A child opens and shuts the top of a toy tank's turret by hand, again and again. This part is that lid. Distances are in mm, back from the turret's front and up from the deck.

- It lies between two turret sides, 44 apart inside, 2.5 thick and 59 long.
- Each side has an ear with a round hole, 3.7 across, at 3.2 back and 33.25 up.
- The rear wall's top edge, 55.75 back and 32 up, carries the shut lid.
- The front wall's top is at 31.6, about 6 back.
- Opened, it swings forward over the gun.
- Load when shut: 50 N anywhere on top.
- It goes in sideways before the second turret side is fitted, with no separate hinge pieces to lose. 20,000 a year.

With no loose hinge parts allowed, the lid makes its own pivots. It is a 2.5 mm plate, moulded in polycarbonate, with two tabs 2.2 mm wide. Their nearly square section measures 3.3 mm over its corners and turns in the 3.7 mm holes. The tabs end flush with the ears, and the lid's front edge lies in line with them, only 1.1 mm ahead of the pivot, so it swings up freely.

The lid is 43.4 mm wide, which leaves 0.3 mm on each side, and it reaches back to the end of the turret. Its edges lean in by 0.6°, or 0.03 mm at the top, to leave the mould. Polycarbonate cracks from sharp inner corners, so the one behind each tab has a radius of 0.3 mm, which just fits in the gap beside the lid.

In mid-span, 50 N gives 657 N mm / 45 mm³ = 15 MPa. Under a lean at the middle of the front, the lid sinks 0.24 mm in its holes and bends the last 0.1 mm on to the front wall. Close to an ear one tab takes nearly all of it, 50 N on 2.2 x 2.5 mm or 9 MPa in shear. With the middle of the ear 1.55 mm from the lid's edge, it is also bent: 78 N mm / 2.3 mm³ = 34 MPa. A plywood lid would need its face grain from front to rear for the load in mid-span. The grain would then run across the tab, and there thin three-ply bears only about 10 MPa in bending and 3 MPa in shear, so the tab could break under the 50 N. A higher front wall would not save it: the wall's upper edge lies 4.7 back, 1.5 mm behind the tabs, so a lean in line with them still leaves the whole 50 N on a tab. The lid is therefore of polycarbonate, which yields at about 60 MPa, or 35 MPa in shear, and so bears the 15 MPa in mid-span and both the 34 MPa and the 9 MPa in the tab. A lean right over a tab is still to be tested.

The part in FreeCAD (millimetres):

```python
"""Roof: the turret's lid, moulded in polycarbonate, shut. The origin lies straight below the pivots' line, midway between the turret sides and on the lid's underside
(3.2 back from the turret's front and 32 up from the deck); x points forward, z up."""

import math

import FreeCAD as App
import Part
from FreeCAD import Vector

PLY = 2.5  # nominal sheet of the turret sides; the lid is moulded as thick, whatever a batch measures
TAB_LEAD_IN = 0.5
TURRET_REAR, TURRET_FRONT, TURRET_HALF = -42, 17, 22
EAR_R = 3.2
PIVOT_W = 2.2
ROOF_PLAY = 0.3
ROOT_R = 0.3  # in the corner behind each tab; no wider than the play
DRAFT = 0.6  # the edges lean in toward the top

length = TURRET_FRONT - EAR_R + PIVOT_W / 2 - TURRET_REAR


def outline(inset, z):
    """The lid's outline with its two tabs and their lead-ins, all edges moved in by inset."""
    front = PIVOT_W / 2 - inset
    back = -PIVOT_W / 2 + inset
    rear = PIVOT_W / 2 - length + inset
    side = TURRET_HALF - ROOF_PLAY - inset
    reach = TURRET_HALF + PLY - inset
    lead_in = TAB_LEAD_IN - (2 - math.sqrt(2)) * inset
    half = [
        (front, reach - lead_in),
        (front - lead_in, reach),
        (back + lead_in, reach),
        (back, reach - lead_in),
        (back, side),
        (rear, side),
    ]
    points = [Vector(x, y, z) for x, y in half] + [Vector(x, -y, z) for x, y in reversed(half)]
    return Part.makePolygon(points + points[:1])


roof = Part.makeLoft([outline(0, 0), outline(PLY * math.tan(math.radians(DRAFT)), PLY)], True, True)

roots = [Vector(-PIVOT_W / 2, way * (TURRET_HALF - ROOF_PLAY), PLY / 2) for way in (-1, 1)]
roof = roof.makeFillet(ROOT_R, [e for e in roof.Edges if any(e.CenterOfMass.distanceToPoint(p) < 0.1 for p in roots)])

result = roof
Part.show(result)
```
